- Datum: the centre of the lead where it passes the outside of the case's end wall, mm.
- Closes a servo's cable exit against dust and protects the lead from the edge as it is bent and tugged.
- Wall: 2 thick, outer radius 31. Its notch is 8 wide at the open side, 4 high, with sides leaning in 3°; a cover closes the open side. The notch is centred on the lead.
- Lead: three wires of 1.6 side by side.
- Two moulding stubs stand on the outside of the wall, centred on the lead's width: one on the case just above the notch, one on the cover just below it, each within 4 wide and 0.5 proud.
- Inside, there is a bay 11.2 wide, with a floor 3.7 below the lead.
- Oil film, outdoor temperatures, vibration. It slides into the notch by hand before the cover goes on.
- 20,000 a year.

Oil decides the material: NBR resists it and stays flexible. The part is moulded with its parting through the middle, and a blade from the side forms the lead's passage.

A groove follows the wall's curve, with lips 1.1 mm deep on both faces, so the grommet resists being pulled in or out. The neck is 0.3 mm larger than the notch on each side; closing the cover squeezes it tight. The passage, 4.6 x 1.4 mm, is 0.1 mm smaller than the three wires all round and grips them.

Outside, a tapered nose 2.5 mm long spreads the lead's bend away from the wall. A relief of 4 x 0.5 mm behind the outer lip takes the two stubs, which would otherwise hold the lip off the wall.

The model, in build123d:

```python
"""Grommet. Its origin is where the lead passes the outside of the end wall. Notch and cover squeeze its neck by a fifth of its wall."""

from build123d import *

END_R = 31
WALL = 2
WIRE_D = 1.6
NOTCH_W, NOTCH_H, NOTCH_DRAFT, GROMMET_LIP, GROMMET_FLANGE, GROMMET_NOSE = 8, 4, 3, 1.1, 1.4, 2.5
GROMMET_SQUEEZE, LEAD_GRIP = 0.3, 0.1  # on each side of its neck, and of the lead
STUB_ROOM_W, STUB_ROOM_DEEP = 4, 0.5  # behind the grommet's outer lip, for the gate stubs of middle case and cover


def level(z):
    return Plane.XY.offset(z)


def lead_passage():
    """The three wires side by side, as the grommet grips them."""
    with BuildSketch(Plane.XZ.offset(WALL + 2 * GROMMET_FLANGE)) as passage:
        SlotOverall(3 * WIRE_D - 2 * LEAD_GRIP, WIRE_D - 2 * LEAD_GRIP)
    return passage.sketch


wide, high = NOTCH_W + 2 * GROMMET_LIP, NOTCH_H + 2 * GROMMET_LIP
with BuildSketch() as groove:
    with Locations((0, -END_R)):
        Circle(END_R + 0.05)
        Circle(END_R - WALL - 0.1, mode=Mode.SUBTRACT)
    Rectangle(STUB_ROOM_W, 2 * STUB_ROOM_DEEP)
with BuildPart() as grommet:
    with BuildSketch(level(-high / 2)):
        with Locations((0, -WALL - GROMMET_FLANGE - 0.3)):
            Rectangle(wide, WALL + 2 * GROMMET_FLANGE + 0.3, align=(Align.CENTER, Align.MIN))
        add(groove.sketch, mode=Mode.SUBTRACT)
    extrude(amount=high)
    with BuildSketch(Plane.XZ.offset(WALL / 2)):
        Trapezoid(NOTCH_W + 2 * GROMMET_SQUEEZE, NOTCH_H + 2 * GROMMET_SQUEEZE, 90 - NOTCH_DRAFT)
    extrude(amount=WALL, both=True)
    with BuildSketch(Plane.XZ.offset(-GROMMET_FLANGE)):
        RectangleRounded(NOTCH_W, NOTCH_H + 0.6, 1.2)
    extrude(amount=-GROMMET_NOSE, taper=8)
    extrude(lead_passage(), -4 * (WALL + GROMMET_FLANGE), mode=Mode.SUBTRACT)

result = grommet.part
```
